This part joins a spot welding gun's swinging body, about 50 kg, to the frame round its transformer. Datum: x from the mid-plane, y backward from the pivot axis, 115 mm above this part's top.

- Below: two uprights 19 mm thick, centred at x ±73, y −15 to 167. M8 holes at y 0, 30, 150; 8 mm dowels at y 15.
- Above: two cheeks, x ±79.6 to ±105, y −126 to 64. On x ±92.3: M10 holes at y −42, 48; 8 mm dowels at y −20, 18. Their screws come from below.
- The body swings down past this level between the cheeks, in front of y −87.
- An air cylinder at y 98 pulls up with 1.1 kN: four M6 screws, 46.5 mm square. Two M10 stop bolts stand at x ±25, y 150.
- Two 8 mm air tubes rise near x −35, y 10.
- A valve plate meets x −156.5, with M8 screws at y −120 and −10.
- A cable guide for the robot's lines lies on the rear left corner, centred on x −100, y 14. Its two M6 screws come from above, at x −118.7, y 60.4 and x −143.3, y 39.
- Two M8 earth screws; 300 a year.

One flat plate can locate every neighbour, so I mill it from 25.4 mm aluminium. That thickness gives the M6 cylinder screws 17 mm of thread. It also takes the valve plate's M8 screws in the left edge.

The front is notched back to y −70 between the cheeks, which leaves 11 mm to the swinging body at the end of its swing. A 104 × 100 mm window passes the air tubes and saves weight. Only the left side runs out to x −156.5, because the valve plate, the cable guide and the earth screws are all on that side.

The upright screws lie 6.6 mm from the cheeks' inner faces, and an M8 head has a radius of 6.5 mm. I therefore sink the heads 9 mm, below the surface. The cheek screws pass through plain holes from below.

All dowels are pressed into this plate, in holes reamed to 7.98 mm. The rear left corner of the wing is rounded to 56.5 mm, about the cable guide's centre.

The earth screws go into two tapped holes at x −143, y −100 and −24. Nothing on this gun is fastened between them, so I tap no third hole there.

The part in CadQuery (millimetres):

```python
"""Deck. Carries both cheeks above the transformer; the gun's body swings in its notch. z = 0 is the plate's top, 115 below the pivot axis."""

from math import cos, radians, sin, tan
import cadquery as cq

T3_4 = 19.05
T1 = 25.4
BUSH_WALL = 2
PLATE_X = 52
CHEEK_X = PLATE_X + T1 + BUSH_WALL + 0.2
CHEEK_OUT = CHEEK_X + T1
TIGHT = 0.02
DECK_FRONT = -130
DECK_WING = 70.5
DECK_NOTCH = -70
CASE_HALF = 63.5
CASE_BACK = 167
SIDE_OUT = CASE_HALF + T3_4
WING_X = 156.5
STOP_X = 25
STOP_Y = 150
EQ_PIN = (98, -2)
EQ_CYL_PITCH = 46.5
GUIDE_CENTRE = (-100, 14)
M6 = (6, 1)
M8 = (8, 1.25)
M10 = (10, 1.5)
CLEARANCE = {8: (9, 14), 10: (11, 17.5)}  # hole, counterbore
POINT, LEAD_IN = tan(radians(31)), 0.5


def tapped(body, thread, depth):
    """Cuts blind tapped holes, with their core drill's point, at the points on the stack."""
    d, pitch = thread
    core = round(d - pitch - 0.01, 1) if d != 8 else 6.8
    core_depth = round(depth + 2.5 * pitch, 1)
    tool = (
        cq.Workplane("XZ")
        .polyline([(0, 0), (d / 2, 0), (d / 2, -depth), (core / 2, -depth),
                   (core / 2, -core_depth), (0, -core_depth - POINT * core / 2)])
        .close()
        .revolve(360, (0, 0), (0, 1))
        .val()
    )
    return body.cutEach(lambda loc: tool.moved(loc), True)


def polar(r, angle, centre=(0, 0)):
    return centre[0] + r * cos(radians(angle)), centre[1] + r * sin(radians(angle))


DECK_SCREW_Y = (0, 30, 150)
CHEEK_SCREW_Y = (-42, 48)
CHEEK_DOWEL_Y = (-20, 18)
WING_SCREW_Y = (-120, -10)
DECK_DOWEL_Y = 15
EARTH_SCREW_X, EARTH_SCREW_Y = -143, (-100, -24)
SIDE_X = CASE_HALF + T3_4 / 2
CHEEK_MID = CHEEK_X + T1 / 2
GUIDE_SCREWS = [polar(50, a, GUIDE_CENTRE) for a in (112, 150)]

# a third number rounds that corner
OUTLINE = [
    (-WING_X, DECK_FRONT, 3), (-CHEEK_X, DECK_FRONT), (-CHEEK_X, DECK_NOTCH, 8), (CHEEK_X, DECK_NOTCH, 8), (CHEEK_X, DECK_FRONT),
    (CHEEK_OUT, DECK_FRONT, 3), (CHEEK_OUT, DECK_WING, 6), (SIDE_OUT, DECK_WING, 10), (SIDE_OUT, CASE_BACK), (-SIDE_OUT, CASE_BACK),
    (-SIDE_OUT, DECK_WING, 10), (-WING_X, DECK_WING, WING_X + GUIDE_CENTRE[0]),
]

deck = cq.Workplane("XY").polyline([c[:2] for c in OUTLINE]).close().extrude(-T1)
for x, y, *radius in OUTLINE:
    if radius:
        deck = deck.edges("|Z").edges(cq.selectors.NearestToPointSelector((x, y, -T1 / 2))).fillet(radius[0])

# way for the air cylinder's tubes
window = cq.Workplane("XY").center(0, 5).rect(104, 100).extrude(-T1).edges("|Z").fillet(12)
deck = deck.cut(window)

# screws
hole, counterbore = CLEARANCE[8]
deck = deck.pushPoints([(i * SIDE_X, y) for i in (-1, 1) for y in DECK_SCREW_Y]).cboreHole(hole, counterbore, 9)

# cheeks
deck = deck.pushPoints([(i * CHEEK_MID, y) for i in (-1, 1) for y in CHEEK_SCREW_Y]).hole(CLEARANCE[10][0])

# dowels and side dowels, each with a lead-in
dowel = 8 - TIGHT
dowels = [(i * CHEEK_MID, y) for i in (-1, 1) for y in CHEEK_DOWEL_Y]
side_dowels = [(i * SIDE_X, DECK_DOWEL_Y) for i in (-1, 1)]
deck = deck.pushPoints(dowels + side_dowels).cskHole(dowel, dowel + 2 * LEAD_IN, 90)

# equaliser
deck = tapped(deck.center(0, EQ_PIN[0]).rarray(EQ_CYL_PITCH, EQ_CYL_PITCH, 2, 2), M6, 17)
deck = cq.Workplane("XY").add(deck.val())

# earth
deck = tapped(deck.pushPoints([(EARTH_SCREW_X, y) for y in EARTH_SCREW_Y]), M8, 17)

# stops
deck = deck.pushPoints([(i * STOP_X, STOP_Y) for i in (-1, 1)]).hole(M10[0])

# guide
deck = tapped(deck.pushPoints(GUIDE_SCREWS), M6, 14)

# wing
wing_face = cq.Workplane(cq.Plane(origin=(-WING_X, 0, -T1 / 2), xDir=(0, 1, 0), normal=(-1, 0, 0)))
deck = tapped(wing_face.add(deck.val()).pushPoints([(y, 0) for y in WING_SCREW_Y]), M8, 18)

result = deck
```
